A loose nut on a plastic pipe end needs something to pull against. This part passes the nut's pull to a collar on the pipe. Distances run from the collar's load face, away from the pipe's mouth.

- Collar: 31.6 mm across, 2.5 mm long. Behind its load face is a bed 29.6 mm across for 1.7 mm, which then rises to the 30.4 mm pipe.
- The nut is already on the pipe, pushed back out of the way. The part goes on by hand from the mouth, over the collar.
- The nut then slides over it. The nut's bore is 34.1 mm, and its shoulder, with a 31.9 mm hole, must come to rest at 3 mm. The bed's root and the corner between the nut's bore and shoulder are rounded 0.3 mm.
- Pull: 710 N, spread all round, and lasting.
- Chemical fumes, no liquid, up to 120 °C.
- Quantity: 10,000 a year.

The part has to open by 2 mm in diameter to pass the collar and then close behind it, so it is a ring with a 1.5 mm split. For a section 2.15 mm deep, that opening bends it by about 0.4% on average, which PVDF takes easily. A cone 1.6 mm long in the bore, opening to 31.8 mm, rides up the collar and spreads the ring as it is pushed on.

The face toward the collar is square, so the pull doesn't wedge the ring open. It bears on about 67 mm², or 11 MPa at 710 N. The nut pushes about 0.8 mm further out, which also tilts the ring, so it needs a long-term test.

The outside is 33.9 mm. Inside the nut's bore that leaves about 0.1 mm a side, far less than the 1 mm needed to climb the collar. The loaded bore edge is rounded 0.3 mm to clear the bed's root.

It is injection moulded with the split open.

CAD program (build123d, mm):

```python
"""Retaining ring."""

from math import radians, tan
from build123d import *

DRAFT = 0.6
SLOPE = tan(radians(DRAFT))
ROOT_R = 0.3  # on the two edges that sit in the bed's root and in the corner at the nut's shoulder
GROOVE_R = 29.6 / 2
COLLAR_R = 31.6 / 2
CAPTIVE_HOLE_R = 31.8 / 2
RETAINER_R, RETAINER_L, RETAINER_GAP, RETAINER_LEAD = 33.9 / 2, 3, 1.5, 1.6


def corners(section, *points):
    return [section.vertices().sort_by_distance(point)[0] for point in points]


with BuildPart() as ring:
    # Square toward the collar, with a lead-in that spreads it over the collar
    with BuildSketch(Plane.XZ) as section:
        Polygon((GROOVE_R, 0), (RETAINER_R, 0), (RETAINER_R - RETAINER_L * SLOPE, RETAINER_L),
                (CAPTIVE_HOLE_R, RETAINER_L), (GROOVE_R + RETAINER_L * SLOPE, RETAINER_L - RETAINER_LEAD), align=None)
        fillet(corners(section, (GROOVE_R, 0), (RETAINER_R, RETAINER_L)), ROOT_R)
    revolve()
    with BuildSketch():
        with Locations((-COLLAR_R, 0)):
            Rectangle(COLLAR_R, RETAINER_GAP)
    extrude(amount=RETAINER_L, taper=-2, mode=Mode.SUBTRACT)

result = ring.part
```
